One central screw clamps a reel's crank arm and hub to the crank shaft, and the gear-shift rod slides through it. Take the arm's outer face as datum, plus outward.

The arm is 5 mm thick, with a 10.2 mm hole and a counterbore 16.5 mm across and 2.1 mm deep. A latch plate slides flat across the datum, so nothing may stand above it. The hub's face is at -5, and the shaft's end at -5.3; the shaft can be tapped down to -14.8. The rod is 7 mm across, and its 8.8 mm collar must stop against our screw at -13.6.

Dowels take the crank's torque. The hand's 200 N acts 53 mm above the hub's face, though, and tips the arm over the hub's edge, 13.2 mm from the axis. The screw alone resists that. It is exposed to salt spray, and service shops must be able to undo it. We build 1,500 reels a year.

Tipping sets the load: 200 N × 53 / 13.2 is about 800 N of pull. With a 7.2 mm bore for the rod, the screw is really a threaded tube, so I choose a fine thread, M10 × 0.75, which cuts little from the wall. The weakest place is the relief under the head, 8.9 mm across outside. Its 21.5 mm² carry 800 N at 37 MPa, far below the yield of 316 stainless, which also stands the spray.

The head is 16 mm across and 2 mm high, so it lies 0.1 mm below the arm's face and the latch slides over it. There is no room for a hexagon or a slot across the bore; two 2 mm holes, 12 mm apart, take a pin spanner.

Below the head it is 11.5 mm long, which puts its end at -13.6 as the stop for the rod's collar and leaves about 8 mm of thread in the shaft. It is turned from bar in one chucking, so head, thread and bore run true.

The model, in OpenSCAD:

```openscad
// Crank screw. Z = 0 is the underside of its head, at -2.1 from the arm's outer face; +Z points outward.

$fn = 96;

RELIEF = 1.3;
RELIEF_UNDER = 1.1;
CRANK_THREAD = 10;
CRANK_SCREW_L = 11.5;
CRANK_SCREW_HEAD = [16, 2];
PIN_SPANNER_D = 2;
SPANNER_HOLES = [[0, 6], [0, -6]];
ROD_HOLE = 7.2;
CHAMFER = 0.5;

eps = 0.01;

module screw_body() {
    bore_r = ROD_HOLE / 2;
    head_r = CRANK_SCREW_HEAD[0] / 2;
    relief_r = (CRANK_THREAD - RELIEF_UNDER) / 2;
    thread_r = CRANK_THREAD / 2;

    rotate_extrude()
        polygon([
            [bore_r, -CRANK_SCREW_L],
            [thread_r - CHAMFER, -CRANK_SCREW_L],
            [thread_r, -CRANK_SCREW_L + CHAMFER],
            [thread_r, -RELIEF],
            [relief_r, -RELIEF],
            [relief_r, 0],
            [head_r, 0],
            [head_r, CRANK_SCREW_HEAD[1]],
            [bore_r, CRANK_SCREW_HEAD[1]]
        ]);
}

difference() {
    screw_body();
    for (p = SPANNER_HOLES)
        translate([p[0], p[1], -eps])
            cylinder(d = PIN_SPANNER_D, h = CRANK_SCREW_HEAD[1] + 2 * eps);
}
```
